Design the slotted sheet for a six-pole servo motor running at 3000 rpm. The sheets fill 99 mm of length, and their stack is also the motor's outer wall.

From the shaft axis, y up:
- The neighbouring shields are 96 mm square, with 60 mm flats and corner channels of 8 mm radius. A 0.25 mm resin film covers the sheets' edges.
- The rotor is 35.6 mm across and needs a 0.5 mm gap.
- Nine coils, one a tooth, have 60 turns of 0.8 mm wire, wound in place. One tooth points straight up.
- M5 tie screws pass at (42, 23.5) and its quarter turns; a 2 mm pin sits at (-11, -44.2).
- A 3.9 mm sleeve with leads passes near the top, clear of the winding.

The stack must become one solid, earthed block before winding. We build 20,000 motors a year.

Six poles at 3000 rpm give 150 Hz, for which 0.5 mm M400-50A is thin enough. That makes 198 sheets a motor, nearly four million a year, so a progressive die punches holes, slots, bore and outline.

The bore is 36.6 mm: the rotor plus its gap. Teeth are 7.5 mm wide with parallel sides, and the slots reach 35 mm out beside them. A slot has about 190 mm². Its 120 wires hold 60 mm² of copper, which leaves room for insulation and the winding needle. The 2.2 mm opening lets the wire in.

The sleeve's 4 mm hole lies 38.7 mm up, behind the middle of the top tooth. There the flux parts to both sides, so the hole costs little.

Each flat has a notch 4 mm wide and, at its rounded root, 0.88 mm deep. A laser seam in it joins and earths the sheets without standing proud of the wall. The outline stays 0.25 mm inside the shields' for the resin.

The model, in CadQuery:

```python
"""Stator lamination."""

from math import cos, radians, sin, tan
import cadquery as cq

FRAME = 96
BODY_SECTION = (60, 8, 2)  # width of the flats, radius in the corner channels, radius of the edges
SCREW_OUT, SCREW_ASIDE = 42, 23.5
CLEARANCE = {2.5: 2.7, 3: 3.4, 4: 4.5, 5: 5.5}
SPRING_PIN_D = 2
DOWEL_AT = (-11, -44.2)
ROTOR_D = 35
BAND = 0.3
AIR_GAP = 0.5
SHEET, TEETH, TOOTH_WIDTH, RESIN = 0.5, 9, 7.5, 0.25
WELD_NOTCH = (4, 1)  # width, and depth before the root is rounded: a laser seam along each flat joins all sheets, and so earths them
SLOT_OPENING, SHOE_R, YOKE_R, SLOT_CORNER = 2.2, 20.3, 35, 0.8
CHANNEL_D = 4
CHANNEL_R = 38.7
BORE_D = ROTOR_D + 2 * (BAND + AIR_GAP)
HALF_PITCH = 180 / TEETH
TOOTH_ANGLES = [90 + 2 * HALF_PITCH * (k - 1) for k in range(TEETH)]
SLOT_ANGLES = [a + HALF_PITCH for a in TOOTH_ANGLES]


def polar(r, angle, aside=0):
    a = radians(angle)
    return (r * cos(a) - aside * sin(a), r * sin(a) + aside * cos(a))


def slope(length, angle):
    return length * tan(radians(angle))


QUARTERS = (0, 90, 180, 270)
TIE_SCREWS = [polar(SCREW_OUT, a, SCREW_ASIDE) for a in QUARTERS]


def outline(points):
    """A closed outline; a point's third number rounds that corner."""
    sketch = cq.Sketch().polygon([p[:2] for p in [*points, points[0]]])
    for x, y, radius in (p for p in points if len(p) == 3):
        sketch = sketch.reset().vertices(cq.selectors.NearestToPointSelector((x, y, 0))).fillet(radius)
    return sketch.reset()


def body_corners(flat, channel_r, edge_r, inset=0):
    out, side = FRAME / 2 - inset, flat / 2 - inset
    corner = [(out, side, edge_r - inset), (side, side, channel_r + inset), (side, out, edge_r - inset)]
    return [(*polar(x, a, y), r) for a in QUARTERS for x, y, r in corner]


def slot_corners():
    """One slot, about +x, from its opening round to its opening."""
    flank = slope(SHOE_R, HALF_PITCH) - TOOTH_WIDTH / 2 / cos(radians(HALF_PITCH))
    side = [(BORE_D / 2 - 1, -SLOT_OPENING / 2), (SHOE_R, -SLOT_OPENING / 2, 0.3), (SHOE_R, -flank, 0.3),
            (*polar(YOKE_R, -HALF_PITCH, TOOTH_WIDTH / 2), SLOT_CORNER)]
    return [*side, (YOKE_R / cos(radians(HALF_PITCH)), 0, SLOT_CORNER), *[(x, -y, *r) for x, y, *r in side[::-1]]]


def sheet_corners():
    """The body's outline under the resin, with a notch for the weld in each flat."""
    out, (width, depth), corners = FRAME / 2 - RESIN, WELD_NOTCH, body_corners(*BODY_SECTION, RESIN)
    quarter = [(out, -width / 2), (out - depth, 0, 1), (out, width / 2), *corners[:3]]
    return [(*polar(x, a, y), *r) for a in QUARTERS for x, y, *r in quarter]


sheet = (
    cq.Workplane("XY")
    .placeSketch(outline(sheet_corners()))
    .extrude(SHEET)
    .pushPoints([(0, 0)])
    .circle(BORE_D / 2)
    .cutBlind(SHEET)
    .pushPoints(TIE_SCREWS)
    .circle(CLEARANCE[5] / 2)
    .cutBlind(SHEET)
    .pushPoints([DOWEL_AT])
    .circle(SPRING_PIN_D / 2)
    .cutBlind(SHEET)
    .pushPoints([(0, CHANNEL_R)])
    .circle(CHANNEL_D / 2)
    .cutBlind(SHEET)
)

slot = cq.Workplane("XY").placeSketch(outline(slot_corners())).extrude(SHEET)
for angle in SLOT_ANGLES:
    sheet = sheet.cut(slot.rotate((0, 0, 0), (0, 0, 1), angle))

result = sheet
```
